- Top edge of an equipment bay's door opening on a container vehicle. Two doors close against it and latch behind it.
- It spans 3,242 mm clear between two steel walls.
- Datum for depth: the closed doors' outer face. The doors' rims end 35 mm behind it; the latches clamp at 70 to 80 mm behind it.
- Datum for height: the underside of the body rail above. The doors' top edge is 50 mm below, and the latch tongues reach up to 52 mm below.
- A fitter may hang on its middle: 1 kN.
- Rain and salt air; 160 a year.

The doors need a straight, flat face in front and the latches one behind, parallel to it, over more than three metres. A hollow section has both as it comes from the mill, so I saw it to 3,242 mm and weld its ends to the walls.

It is 40 deep, which puts its back 75 mm behind the doors' face, in the middle of the latches' range. It is 80 high: the doors overlap it by 30 mm and the tongues by 28. Its own walls are 4 mm. The bay's walls are 8 mm plate and bend under its welded ends, so I count those ends as free to turn: 1 kN at mid-span then gives at most about 810 N m, or some 50 MPa of the steel's 355, and about 5 mm of sag, which springs back. The section is S355 and is painted with the chassis.

CAD program (CadQuery, mm):

```python
"""Door header. z runs along it from one wall; x is its depth and y its height.
The origin is the middle of the section: 55 behind the doors' outer face and 40 below the rail."""

import cadquery as cq

RIB = 8
BAY_Y = 3250
TUB_T = 4
BAY_L = BAY_Y - RIB
HEADER_W = 40
HEADER_H = 80


def box_section(w, h, wall, length):
    """EN 10219 hollow section."""
    outer = cq.Workplane("XY").rect(w, h).extrude(length).edges("|Z").fillet(2 * wall)
    inner = (
        cq.Workplane("XY")
        .rect(w - 2 * wall, h - 2 * wall)
        .extrude(length)
        .edges("|Z")
        .fillet(wall)
    )
    return outer.cut(inner)


def make_door_header():
    return box_section(HEADER_W, HEADER_H, TUB_T, BAY_L)


result = make_door_header()
```
